A 3.3 kg battery, 170 mm across the robot, 124 mm fore and aft and 82 mm high, stands on 2 mm of squeezed foam on the flat floor of a sealed tub, and must not creep when the robot brakes at about 5 m/s² or bumps over kerbs. The floor has two M6 studs, 100 mm either side of the battery's middle, each with a 7.5 mm foot flange; a 36 mm wide strap over the top is held by the same studs and keeps the battery down and from moving sideways. What is wanted is the seat beneath, which holds it fore and aft.

Braking pushes the battery with only 3.3 x 5 = 17 N, so thin sheet is enough even with bumps on top. I fold a channel from 1.9 mm 5052, left bare since it lives in a dry tub. Its two upturned sides are 125 mm apart inside, which gives the battery 1 mm of play. They are 22 mm high, so about 18 mm of them overlaps the pack above its foam. Their top corners are rounded 3 mm, to spare hands and leads.

The ends stay open, because the strap's legs close them. From the middle of the floor a 36 mm tongue runs out at each end, as wide as the strap, and lies under its feet. One nut on each stud then clamps both. The holes are 9 mm, so they pass over the studs' foot flanges and the tray lies flat. Two bends and one laser-cut blank make the whole part.

The part in FreeCAD (millimetres):

```python
"""Battery tray."""

import FreeCAD as App
import Part
from FreeCAD import Vector

SKIN_T, SKIN_R = 1.9, 2
SIDES = (1, -1)
BATTERY = (170, 124, 82)
BATTERY_STUD_X = 100
WELD_STUD_FLANGE = 7.5
STRAP_W = 36


def trough(length, width, bottom, top, radius):
    """A block along x, centred on the z axis, with its two long bottom edges rounded."""
    block = Part.makeBox(length, width, top - bottom, Vector(-length / 2, -width / 2, bottom))
    edges = [e for e in block.Edges
             if abs(e.CenterOfMass.z - bottom) < 1e-4 and abs(abs(e.CenterOfMass.y) - width / 2) < 1e-4]
    return block.makeFillet(radius, edges)


def make_channel(length, width, height):
    """Makes a channel along x that lies on its web, legs up."""
    outer = SKIN_R + SKIN_T
    channel = trough(length, width, 0, height, outer)
    channel = channel.cut(trough(length, width - 2 * SKIN_T, SKIN_T, height, SKIN_R))
    # top corners of the legs
    corners = [e for e in channel.Edges
               if abs(e.CenterOfMass.z - height) < 1e-4 and abs(abs(e.CenterOfMass.x) - length / 2) < 1e-4]
    return channel.makeFillet(3, corners)


tray = make_channel(BATTERY[0], BATTERY[1] + 2 * SKIN_T + 1, 22)

strap_l = 2 * BATTERY_STUD_X + 20
strap = Part.makeBox(strap_l, STRAP_W, SKIN_T, Vector(-strap_l / 2, -STRAP_W / 2, 0))
strap = strap.makeFillet(4, [e for e in strap.Edges if abs(e.CenterOfMass.z - SKIN_T / 2) < 1e-4])
for s in SIDES:
    strap = strap.cut(Part.makeCylinder(WELD_STUD_FLANGE / 2 + 0.75, SKIN_T + 2, Vector(s * BATTERY_STUD_X, 0, -1)))

result = tray.fuse(strap).removeSplitter()
Part.show(result)
```
